- Lies on the steel floor of a mains power strip, so that wire ends and solder tails under the circuit boards cannot reach the metal.
- Datum, in mm: x from the case's centre, y back from its face.
- The flat floor runs from x −219.5 to 219.5 and y 2.7 to 109.8. The boards' undersides are 5.5 above it.
- Standoffs 4.2 across at x −147.5, −41 and 101 with y 39 and 71, and at x 138 and 206 with y 35 and 104.
- Studs 4 across at y 103: x −150, −40, 19 and 101. They clamp a terminal block and cable ties down on this piece.
- Earth studs at (−204, 52), (−197, 86) and (−203, 101) need bare metal. Their ring lugs reach to x −187.
- It goes in after the standoffs and studs.
- Warm, still air; it must resist flame. 4,000 a year.

A plain film is enough, since the boards stand on their own supports and the clamped parts only press it against the floor. Flame-retardant polycarbonate 0.5 mm thick stays flat when it is laid over fourteen posts, and takes little of the 5.5 mm under the boards.

It covers x −183 to 216 and y 6 to 109, inside the floor's bends. The left edge is set by the earth lugs: it stops 4 mm short of the nearest, so no film can creep under an earth joint.

All fourteen holes are 5.2 mm, which gives 0.5 mm round a standoff and 0.6 mm round a stud. One size serves both, and the sheet drops on without being forced. Outline and holes are cut together with a steel-rule die, with 2 mm corner radii.

CAD program (FreeCAD, mm):

```python
"""Insulating sheet."""

import FreeCAD as App
import Part
from FreeCAD import Vector

STANDOFF_D = 4.2
PITCH = 35.5
FIRST_X = -166.5
COLUMNS = [FIRST_X + i * PITCH for i in range(8)]
OVERLAY_R = 2
LINER_T = 0.5
RELAY_HOLES = [(COLUMNS[i] + 19, y) for i in (0, 3, 7) for y in (39, 71)]
SUPPLY_HOLES = [(x, y) for x in (138, 206) for y in (35, 104)]
LINER_X, LINER_Y = (-183, 216), (6, 109)
BLOCK = (60, 103)
BLOCK_STUD = 41
BLOCK_STUDS = [(BLOCK[0] + s * BLOCK_STUD, BLOCK[1]) for s in (-1, 1)]
TIE_STUDS = [(x, BLOCK[1]) for x in (-150, -40)]
FLOOR_STANDOFFS = RELAY_HOLES + SUPPLY_HOLES
LINER_HOLES = [(FLOOR_STANDOFFS + BLOCK_STUDS + TIE_STUDS, STANDOFF_D + 1)]


def span(xs, ys, radius, thickness):
    """A rectangle given by its edges."""
    plate = Part.makeBox(xs[1] - xs[0], ys[1] - ys[0], thickness, Vector(xs[0], ys[0], 0))
    corners = [e for e in plate.Edges if e.BoundBox.ZLength > thickness / 2]
    return plate.makeFillet(radius, corners)


liner = span(LINER_X, LINER_Y, OVERLAY_R, LINER_T)
for places, d in LINER_HOLES:
    holes = [Part.makeCylinder(d / 2, LINER_T, Vector(x, y, 0)) for x, y in places]
    liner = liner.cut(holes)

result = liner
Part.show(result)
```
